Hold down the battery cell of a mopping robot, and keep drips off it. The button hole is right above, so some water will come through.

Work from the cell's axis, which lies level along x. The cell is 18.6 mm across, 68 long and weighs 42 g. It rests on saddles in a walled bay, 72.2 x 22.8 mm outside, whose walls end 3 mm below the axis. Its wires leave at the −x end. Two screw bosses for 2.6 mm screws end level with the axis, at x 0, y ±16.8. A circuit board hangs 22.8 mm above the axis.

The robot is turned upside down each time its pad is changed, and the cell must not rattle then. A 3 mm foam pad, 40 x 14, is available and works best squeezed by 1 mm. Quantity: 100,000 a year.

A narrow strap would hold the cell but leave it wet, so I make the strap a roof as well: a channel 76 mm long that covers the whole bay.

It is 23.6 mm wide inside, more than the bay's 22.8. Its sides therefore shed water outside the bay's walls, and the ends overhang by 1.9 mm. Both ends are open, which lets the wires out.

The inside is 11.3 mm above the axis. The cell takes 9.3 of that and leaves 2 mm for the 3 mm foam, the squeeze asked for. The foam takes up the tolerances and keeps the cell on its saddles when the robot is upside down.

ABS, moulded with 1.6 mm walls, is enough for 42 g. Two ears, 1.8 mm thick, lie flat on the bosses with 2.9 mm holes. The top is at 12.9 mm, well below the board.

CAD program (FreeCAD, mm):

```python
"""Cell strap. A channel over the whole cell and its bay, which sheds drips from the button. Its origin lies on the cell's axis, which runs along x."""

import math
import FreeCAD as App
import Part
from FreeCAD import Vector

THIN = 1.8  # inner mouldings
DRAFT = 1
INSIDE_R = 0.8
CLEAR_D = 2.9
CELL_D = 18.6
CELL_L = 68
BAY_L = CELL_L + 1
BAY_W = CELL_D + 1
BAY_WALL = 1.6
CUSHION_T = 3
CUSHION_SQUEEZE = 1
STRAP_L, STRAP_W, STRAP_H = BAY_L + 7, BAY_W + 4, CELL_D / 2 + CUSHION_T - CUSHION_SQUEEZE  # inside
STRAP_SCREW_Y, STRAP_EAR = 16.8, 3.4


def drafted_block(length, width, height):
    """A block on z = 0, centred in x and y, whose four sides lean inward by DRAFT."""
    x, y = length / 2, width / 2
    lean = height * math.tan(math.radians(DRAFT))
    # makeWedge narrows along y, so stand it up along z
    wedge = Part.makeWedge(-x, 0, -y, -y + lean, -x + lean, x, height, y, y - lean, x - lean)
    return wedge.rotated(Vector(0, 0, 0), Vector(1, 0, 0), 90)


def long_edges_at(shape, z):
    """The edges along x at height z, on both sides of the middle."""
    return [e for e in shape.Edges if abs(e.CenterOfMass.z - z) < 0.01 and abs(e.CenterOfMass.y) > 1
            and all(abs(v.Z - z) < 0.01 for v in e.Vertexes)]


strap = drafted_block(STRAP_L, STRAP_W + 2 * BAY_WALL, STRAP_H + BAY_WALL)
strap = strap.makeFillet(BAY_WALL + INSIDE_R, long_edges_at(strap, STRAP_H + BAY_WALL))

ear_l, ear_w = 4 * STRAP_EAR, 2 * (STRAP_SCREW_Y + STRAP_EAR)
ears = Part.makeBox(ear_l, ear_w, THIN, Vector(-ear_l / 2, -ear_w / 2, 0))
ears = ears.makeFillet(2, [e for e in ears.Edges if abs(e.CenterOfMass.z - THIN / 2) < 0.01])
strap = strap.fuse(ears).removeSplitter()

strap = strap.cut(drafted_block(2 * STRAP_L, STRAP_W, STRAP_H)).removeSplitter()
strap = strap.makeFillet(INSIDE_R, long_edges_at(strap, STRAP_H))

for y in (STRAP_SCREW_Y, -STRAP_SCREW_Y):
    strap = strap.cut(Part.makeCylinder(CLEAR_D / 2, THIN, Vector(0, y, 0)))

result = strap
Part.show(result)
```
